At the front end of a drone's water lance, a nozzle must be fixed so that it can be changed. This part joins the two.

- The lance's pipe is a plain aluminium tube, 32 mm outside and 28 mm inside.
- The nozzle has a 23.9 mm spigot, 14 mm long, with an O-ring 20 × 2 near its shoulder. The shoulder is 31.5 mm across and seats 24 mm ahead of the pipe's end.
- A union ring with an M34 × 1.5 internal thread pulls the nozzle on. Its M4 lock screw bears inward 5 mm ahead of the pipe's end.
- 20 bar of water, also with the nozzle blocked.
- 100 a year.

Blocked at 20 bar, the water pushes this part off the pipe with 2 MPa × 616 mm² = 1.23 kN. The pipe's 2 mm wall is thin for a thread, so the part is bonded inside it. A 27.9 mm spigot, 30 mm long, gives about 2,600 mm² of bond and 0.5 MPa of shear.

A 24 mm bore runs right through, with a small chamfer at the mouth that leads the O-ring in. It leaves the spigot a wall of just under 2 mm.

Ahead of the pipe comes a plain band of 31.5 mm, 10 mm long. The lock screw bears there, so it can't bruise the thread. The M34 × 1.5 thread takes the last 14 mm, and its end face seats the nozzle.

All of it is round, so it is turned from thick 6061-T6 tube, spigot first and then the thread, and anodised.

The model, in CadQuery:

```python
"""Lance nose. Carries the M34 x 1.5 thread for the nozzle ring."""

import cadquery as cq

LANCE_WALL = 2
PIPE_D = 32
NOSE_SPIGOT = 30
NOSE_L = 24
NOSE_THREAD = 34


def turned(points):
    """Turned piece from (diameter, z) pairs."""
    return (
        cq.Workplane("XZ")
        .polyline([(d / 2, z) for d, z in points])
        .close()
        .revolve(360, (0, 0), (0, 1))
    )


PIPE_BORE = PIPE_D - 2 * LANCE_WALL
NOSE_OUTSIDE = [
    (PIPE_BORE - 1.1, -NOSE_SPIGOT),
    (PIPE_BORE - 0.1, 0.5 - NOSE_SPIGOT),
    (PIPE_BORE - 0.1, 0),
    (PIPE_D - 0.5, 0),
    (PIPE_D - 0.5, NOSE_L - 14),
    (NOSE_THREAD, NOSE_L - 12.75),
    (NOSE_THREAD, NOSE_L - 1.25),
    (NOSE_THREAD - 2.5, NOSE_L),
]
NOSE_BORE = 24

nose = turned(
    NOSE_OUTSIDE
    + [(NOSE_BORE + 1, NOSE_L), (NOSE_BORE, NOSE_L - 1.5), (NOSE_BORE, -NOSE_SPIGOT)]
)

result = nose
```
